- Carries a small weed cutter ahead of a field robot.
- Datum: middle of the deck's front edge; x rearward, so ahead is negative.
- Rear end: rests on a packer 46 wide from x 0 to 18, and meets an upright at x 18 that has a slot 20.2 × 5.2 mm, 5 mm deep.
- On the way it lies on the point of a bumper at x −53.
- Front end: a plate 48 wide lies on top, from x −145 to −85. The cutter's bracket is screwed on from below with 2.2 mm tapping screws at x −103 and −92, which go through into the plate. The bracket's upright web ends at x −116.5, and the boom must stay behind it.
- Waterproof PVA glue holds the boom to the packer, the upright, the bumper and the plate on top.
- Load: 22 N upward at x −145 when the robot is lifted by its tip.
- One needed; it works in dust and splashes.

A flat strip does this job: 5 mm plywood, cut by laser and painted, with the glued faces left bare. The thickness fits the upright's slot, and a tongue 20 mm wide and 5 mm long enters it.

The strip runs from x −110 to 18. That keeps it 6.5 mm behind the bracket's web and gives a 25 mm lap under the tip plate, with both screws inside the lap.

Lifting by the tip bends it most at the front of the packer if the bumper gives no help: 22 × 145 / (46 × 5² / 6) = 17 MPa along the strip, which light plywood bears if its face grain runs that way; thin three-ply with the grain across can break below that. So the strip must be cut with its face grain along x, and I keep the full 46 mm width with no cut-outs there. The only holes are two 1.5 mm pilots, which guide the screws and line up plate, boom and bracket.

CAD program (build123d, mm):

```python
"""Boom."""

from build123d import *

WHITE_T = 5
TENON = 20  # usual length of a tenon
BOOM_W = 46
BOOM_TIP_X = -110
UPRIGHT_X = 18
CUTTER_X = -130
STEP_SCREWS = (27, 38)
PILOT_D = 1.5
FROM_X = (Align.MIN, Align.CENTER)

with BuildPart() as boom:
    with BuildSketch():
        with Locations((BOOM_TIP_X, 0)):
            Rectangle(UPRIGHT_X - BOOM_TIP_X, BOOM_W, align=FROM_X)
        with Locations((UPRIGHT_X, 0)):
            Rectangle(WHITE_T, TENON, align=FROM_X)
        with Locations([(CUTTER_X + x, 0) for x in STEP_SCREWS]):
            Circle(PILOT_D / 2, mode=Mode.SUBTRACT)
    extrude(amount=WHITE_T)

result = boom.part
```
